A linear guide rail, 840 mm long, is screwed to the face of a slotted upright, and this part holds its screws from inside the slot. The rail has 14 holes for M5 at a pitch of 60 mm, the outer ones 390 mm from its middle, and the screws reach 11 mm below the upright's face. Measured from that face, the slot has a mouth 10.2 mm wide through 4.5 mm lips, then widens to 20 mm and ends 14.5 mm deep; the upright is 810 mm long. Each carriage pushes the rail sideways with up to 330 N. The rig takes two a year.

Fourteen loose nuts would each have to be found under a rail hole. One strip with all the threads at the rail's pitch slides in once, and a single screw lines up the rest.

It is a T bar of 6061, sawn to 804 mm, so the last threads have 9.5 mm of metal beyond them and the strip stays inside the upright. The neck is 9.8 mm wide in the 10.2 mm mouth, and the 19.4 mm flange bears behind both lips. The neck's top lies 1 mm below the upright's face, so tightening pulls the rail onto the upright and not onto the strip. The M5 threads run through the full 9.5 mm of height, nearly twice the screw's diameter, which suits aluminium.

CAD program (build123d, mm):

```python
"""Slot strip."""

from build123d import *

SLOT_LIP = 4.5
NUT_NECK = 9.8
NUT_WIDE = 19.4
NUT_TOP = 1
NUT_BOTTOM = 10.5
RAIL_PITCH = 60
RAIL_SCREWS = 14
RAIL_HOLES = [(k - (RAIL_SCREWS - 1) / 2) * RAIL_PITCH for k in range(RAIL_SCREWS)]
STRIP_LONG = 804
DOWN = (Align.CENTER, Align.CENTER, Align.MAX)


def bore(places, d, depth):
    with Locations(*places):
        Cylinder(d / 2, depth, align=DOWN, mode=Mode.SUBTRACT)


def both_sides(half):
    return half + [(-x, y) for x, y in reversed(half)]


TEE = both_sides([(NUT_WIDE / 2 - 2, -NUT_BOTTOM), (NUT_WIDE / 2, 2 - NUT_BOTTOM), (NUT_WIDE / 2, -SLOT_LIP),
                  (NUT_NECK / 2, -SLOT_LIP), (NUT_NECK / 2, -NUT_TOP)])
length = STRIP_LONG
thread = 5
holes = RAIL_HOLES

with BuildPart() as bar:
    with BuildSketch(Plane.YZ):
        Polygon(*TEE, align=None)
    extrude(amount=length / 2, both=True)
    bore([(x, 0, 0) for x in holes], thread, NUT_BOTTOM)

result = bar.part
```
